Design the rear and side walls of a grinder's spray chamber; 30 are needed a year. Datum is the index table's axis, x right, y rearward, heights from the floor. The walls stand inside a 304 pan, 917 mm wide inside, whose rear inner face is at y = 400 and whose rim is at 970 mm. A front frame closes the chamber at y = -453 and a ceiling at 1880 mm. Two spindle necks 236 mm wide, at x = ±182, pass the rear wall and travel between heights 1245 and 1545 mm; they are lowered in from above. A beam 38 x 64 mm passes at x = 0 from height 1240 mm, and a 76 mm exhaust duct at x = -395, height 1250 mm. A 254 mm wheel must come out through the left wall, by an opening that a hatch with a gasket closes. A lintel, screwed on at x = ±325, height 1580 mm, closes the necks' openings above 1555 mm, and shields on the necks cover the rest. A divider is screwed to the rear wall at x = -20, heights 1135 and 1197 mm. Hoses and cables pass the rear wall at x = 0, height 1335 mm, and at x = ±420, height 1695 mm; one lead passes the right wall at y = -418, height 1620 mm. Water and slurry strike the walls constantly.

Constant slurry calls for 304. One 1.52 mm sheet, laser cut and folded twice into a U, leaves no seam in the rear corners, and its blank of about 2.6 x 0.94 m needs no tooling at 30 a year.

The U goes inside the pan and starts at 945 mm. At 917 mm over its sides, as much as the pan measures inside, it would have no clearance there. The rear wall is therefore 916 mm over the sides, which leaves 0.5 mm at each. It laps the pan's rim by 25 mm, so water running down it falls into the pan. The front frame stands in the same pan, and its designer is asked to make it 916 mm wide too. The designer of the splash screen's two posts, which are welded to the side walls, is asked to shorten each by 0.6 mm.

The two neck slots are 240 mm wide, 2 mm clear on each side. They start at 1235 mm and are open at the top, because the necks come down from above. The beam has a window with 2 mm all round and the duct a 77.2 mm hole. The left wall has a 420 mm square opening with 20 mm corners, which passes the wheel with room for hands. Its laser-cut edge would be sharp, and hands pass it at every change of the wheel: it is broken by 0.2 mm on both faces before the sheet is folded. Smaller holes take grommets and threaded inserts.

The model, in CadQuery:

```python
"""Liner."""

import math
import cadquery as cq

LEAF = 1.52
EDGE_BREAK = 0.2  # of the hatch opening, which hands pass
TABLE_Y = -262
DIVIDER_FLANGE = 32
DIVIDER_SCREWS_Z = (1135, 1197)
HATCH_Y = 10
HATCH_Z = 1220
HATCH_OPENING = 420
CHUCK_R = 210
STATIONS = (-90, 30, 150)
HEAD_X = CHUCK_R * math.cos(math.radians(STATIONS[1]))
PAN_HALF = 460
PAN_FRONT = -457
PAN_BACK = 402
PAN_GAP = 0.5  # at each side, so that the liner goes into the pan
LINER_Z = 945
LINER_TOP = 1880
SLOT_Z = 1235
LINTEL_Z = 1555
NECK_SLOT = 240
LINER_FRONT = PAN_FRONT + 4
DUCT_X = -395
DUCT_Z = 1250
DUCT_D = 76.2
BEAM_W = 38.1
BEAM_H = 63.5
BEAM_Z = 1240
GROMMET_HOLE = 32
SCREEN_LEAD_AT = (-680, 1620)
GROMMETS = {  # wall: what passes, with the bore and its place in the wall
    "Liner": {"gauge": (17, 0, 1335), "coarse": (25, 420, 1695), "fine": (25, -420, 1695)},
}

LINTEL_SCREWS = [(-325, LINTEL_Z + 25), (325, LINTEL_Z + 25)]
DIVIDER_SCREWS = [(12 - DIVIDER_FLANGE, z) for z in DIVIDER_SCREWS_Z]


def block(half, back, r):
    """Upright block from the liner's front edge, with its back corners rounded."""
    return (
        cq.Workplane("XY", origin=(0, 0, LINER_Z))
        .moveTo(0, (LINER_FRONT + back) / 2)
        .rect(2 * half, back - LINER_FRONT)
        .extrude(LINER_TOP - LINER_Z)
        .edges("|Z and >Y")
        .fillet(r)
    )


def holes(d, at, plane):
    return cq.Workplane(plane).pushPoints(at).circle(d / 2).extrude(LEAF)


x, y = PAN_HALF - LEAF - PAN_GAP, PAN_BACK - LEAF
wall = cq.Plane.named("XZ", origin=(0, y, 0))
right = cq.Plane.named("YZ", origin=(x - LEAF, 0, 0))
left = cq.Plane.named("YZ", origin=(-x, 0, 0))

neck_slots = (
    cq.Workplane(wall)
    .pushPoints([(-HEAD_X, LINER_TOP), (HEAD_X, LINER_TOP)])
    .rect(NECK_SLOT, 2 * (LINER_TOP - SLOT_Z))
    .extrude(LEAF)
)
beam_window = (
    cq.Workplane(wall)
    .moveTo(0, BEAM_Z + BEAM_H / 2)
    .rect(BEAM_W + 4, BEAM_H + 4)
    .extrude(LEAF)
    .edges("|Y")
    .fillet(2)
)
hatch = (
    cq.Workplane(left)
    .moveTo(HATCH_Y, HATCH_Z)
    .rect(HATCH_OPENING, HATCH_OPENING)
    .extrude(LEAF)
    .edges("|X")
    .fillet(20)
)
reach = HATCH_OPENING / 2 + 1
hatch_rim = cq.selectors.BoxSelector(
    (-x - 1, HATCH_Y - reach, HATCH_Z - reach),
    (LEAF - x + 1, HATCH_Y + reach, HATCH_Z + reach),
)

result = (
    block(x, y, 2 * LEAF)
    .cut(block(x - LEAF, y - LEAF, LEAF))
    .cut(neck_slots)
    .cut(beam_window)
    .cut(holes(DUCT_D + 1, [(DUCT_X, DUCT_Z)], wall))
    .cut(holes(6.4, LINTEL_SCREWS + DIVIDER_SCREWS, wall))
    .cut(holes(GROMMET_HOLE, [at[1:] for at in GROMMETS["Liner"].values()], wall))
    .cut(holes(GROMMET_HOLE, [(SCREEN_LEAD_AT[0] - TABLE_Y, SCREEN_LEAD_AT[1])], right))
    .cut(hatch)
    .edges("not |X")
    .edges(hatch_rim)  # on both faces of the sheet
    .chamfer(EDGE_BREAK)
)
```
